- Holds and insulates three contacts and an air tube in a spindle's metal connector shell.
- Datum: the shell's inner end; distances run outward. The shell has a 9.6 mm hole with a flat 3.8 mm off its axis up to 1.5 mm, an 11 mm bore to 3.0 mm, then a 12.5 mm bore.
- A 9.5 x 1 mm O-ring seals in the 11 mm bore. A ring with a 10.5 mm bore presses from outside at 5.0 mm.
- Contacts: evenly spaced on a 6 mm circle, one opposite the flat, from -3.3 to 11.5 mm, 1.8 mm thick with a groove, then 1.5 mm pins from 4.5 mm. Leads are soldered to their inner ends.
- Air tube: central, 2.4 mm outside, 1.2 mm bore, grooved, from 0.5 to 11.5 mm. Air must continue inward from it.
- 36 V between phases, 6.5 A; air at 3 bar.
- 3,000 a year are needed.

Moulding the plastic round contacts and tube places all four in one step and locks into their grooves. Glass-filled PPS insulates, keeps its size and stands the heat of soldering.

The outside steps up from 9.4 to 9.5 to 12.3 mm towards the rear face, where the tool parts. There are no undercuts, and the head has 1 degree of draft.

The 2 mm head is held between the shell's step and the ring. Air at 3 bar on the 11 mm seal pushes it out with only 29 N. On the 9.5 mm stub, the O-ring's 1 mm cord is squeezed to 0.75 mm. A flat on the 9.4 mm end stops the insert turning.

That end stands 1 mm out of the shell, which gives 0.8 + 1 = 1.8 mm of surface from solder to shell. The tube stops 1.5 mm inside the plastic, away from the solder, and a 1.2 mm hole carries the air on.

The part in CadQuery (millimetres):

```python
"""Connector insert. z runs outward from its inner face, which lies 1 mm inward of the shell's inner end."""

from math import radians, tan
import cadquery as cq

BODY_D = 30
SEAL_W = 1.5
PHASES = 3
INSERT_SEAT = 12.5
STUB_D = 9.5
SHELL_LEDGE = 1.5
GLAND_END = SHELL_LEDGE + SEAL_W
KEY_D = 9.4
KEY_FLAT = 1
KEY_CORNER = 1.5
INSERT_L, INSERT_PLAY, DRAFT, CONTACT_R = 6, 0.2, 1, 3
STUB_OUT = 1  # the insert stands out of the shell, for creepage from the solder cups
INSERT_HEAD_Z = STUB_OUT + GLAND_END
SHANK_D, SHANK_L, CONTACT_D, CONTACT_L = 1.8, 7.8, 1.5, 14.8
CUP_OUT = 2.3
CONTACT_GROOVE = (1.3, 4, 1.5)
TUBE_D, TUBE_BORE, TUBE_L = 2.4, 1.2, 11  # with the cord's hose, its bore meters 28 L/min
TUBE_Z, TUBE_GROOVE = 1.5, (2, 1.5, 1)  # it ends inside the insert, away from the solder cups


def groove(d, z, width):
    return cq.Workplane("XY", origin=(0, 0, z)).circle(BODY_D).circle(d / 2).extrude(width)


def keyed(d, length):
    """A round with a flat toward -x."""
    kept = (
        cq.Workplane("XY")
        .box(2 * d, 2 * d, length, centered=(False, True, False))
        .translate((KEY_FLAT - d / 2, 0, 0))
    )
    return (
        cq.Workplane("XY")
        .circle(d / 2)
        .extrude(length)
        .intersect(kept)
        .faces("<X")
        .edges("|Z")
        .fillet(KEY_CORNER)
    )


def make_contact():
    return (
        cq.Workplane("XY")
        .circle(SHANK_D / 2)
        .extrude(SHANK_L)
        .faces(">Z")
        .workplane()
        .circle(CONTACT_D / 2)
        .extrude(CONTACT_L - SHANK_L)
        .cut(groove(*CONTACT_GROOVE))
    )


def make_air_tube():
    return cq.Workplane("XY").circle(TUBE_D / 2).extrude(TUBE_L).cut(groove(*TUBE_GROOVE))


contact, tube = make_contact(), make_air_tube()
contacts = (
    cq.Workplane("XY", origin=(0, 0, -CUP_OUT))
    .polarArray(CONTACT_R, 0, 360, PHASES)
    .eachpoint(lambda loc: contact.val().moved(loc))
)

head_r = (INSERT_SEAT - INSERT_PLAY) / 2
head_l = INSERT_L - INSERT_HEAD_Z
head = cq.Solid.makeCone(
    head_r - head_l * tan(radians(DRAFT)), head_r, head_l, pnt=cq.Vector(0, 0, INSERT_HEAD_Z)
)
stub = (
    cq.Workplane("XY", origin=(0, 0, INSERT_HEAD_Z))
    .circle(STUB_D / 2)
    .extrude(INSERT_PLAY - SEAL_W)
)

result = (
    cq.Workplane(obj=head)
    .union(stub)
    .union(keyed(KEY_D, STUB_OUT + SHELL_LEDGE + INSERT_PLAY))
    .cut(cq.Workplane("XY").circle(TUBE_BORE / 2).extrude(INSERT_L))
    .cut(tube.translate((0, 0, TUBE_Z)))
    .cut(contacts)
)
```
